A mortar tray hinges on a bar at its rear edge and rests on two fixed pins further forward. When the bar sinks, the tray must flatten as it slides over the pins. Design the guide under the tray that rides on one pin.

Use the bar's axis as datum. The pin is 8 mm in diameter and always 196 mm in front of it. At the start the pin is 177 mm below the bar and the tray slopes at 35°. At the end it is 42 mm below, and the tray should be nearly level. The tray's flat underside runs parallel to its slope, 17.5 mm under the bar's axis. The pin's plain length is 12 mm.

Up to 400 N rests on each pin, with constant vibration, and mortar drips over it. The tray must not bounce off. Each machine has two, so 600 a year.

A closed slot guides the pin from both sides, so the tray can't jump. I cut it by laser in 4 mm stainless 304, which welds straight to the underside of a stainless tray.

Geometry sets the slot. With the tray at 35°, the pin lies 177 cos 35° − 196 sin 35° = 32.5 mm below the bar's line, so the slot runs parallel to the tray at that depth. The pin's centre is then 262 mm down the slope at the start and 198 mm at the end. The slot is 64 mm long between centres, and the tray finishes at about 3°.

It is 8.2 mm wide for the 8 mm pin. The load comes on its upper edge, which is straight, so the round pin touches it only along a line 4 mm long. By Hertz's formula 400 N press there with about 930 MPa at the peak, and 304 yields at about 210 MPa, so the edge beds in. A dent stops growing at about three times the yield, 630 MPa: 400 / (4 × 630) gives a flat 0.16 mm wide and less than 0.001 mm deep, which does no harm. Vibration will wear it further; 11 mm of metal lie between slot and tray. The lower lip only stops bouncing, so 6 mm is enough. The whole plate is 88 × 25 mm.

CAD program (CadQuery, mm):

```python
"""Hopper rail. The origin is on the bar's axis; x runs down the tray's slope, y square to the tray, and z = 0 is the middle of the plate."""

import math
import cadquery as cq

PAN = 1.5
CAB_D = 520
BAR_X = 332
BAR_D = 32
HOPPER_SLOPE = 35
TRAY_UNDER = -BAR_D / 2 - PAN
FOLD = 135
POST = 16
SLOT_DOWN = 32.5
RAIL_T = 4

POST_X = CAB_D + POST / 2
PIN_DROP = (SLOT_DOWN + (POST_X - BAR_X) * math.sin(math.radians(HOPPER_SLOPE))) / math.cos(math.radians(HOPPER_SLOPE))
SLOT_ENDS = [math.sqrt((POST_X - BAR_X)**2 + drop**2 - SLOT_DOWN**2) for drop in (PIN_DROP - FOLD, PIN_DROP)]


def stadium(length, width, at=(0, 0)):
    """A slot whose centres lie at 'at' and 'length' further on."""
    return cq.Workplane("XY").center(at[0] + length / 2, at[1]).slot2D(length + width, width)


def make_hopper_rail():
    (a, b), under = SLOT_ENDS, TRAY_UNDER
    part = (
        cq.Workplane("XY")
        .polyline([(a - 14, under), (a - 14, -SLOT_DOWN - 10), (b + 10, -SLOT_DOWN - 10), (b + 10, under)])
        .close()
        .extrude(RAIL_T / 2, both=True)
        .edges("|Z and >X and <Y")
        .fillet(8)
    )
    return part.cut(stadium(b - a, 8.2, (a, -SLOT_DOWN)).extrude(RAIL_T / 2, both=True))


result = make_hopper_rail()
```
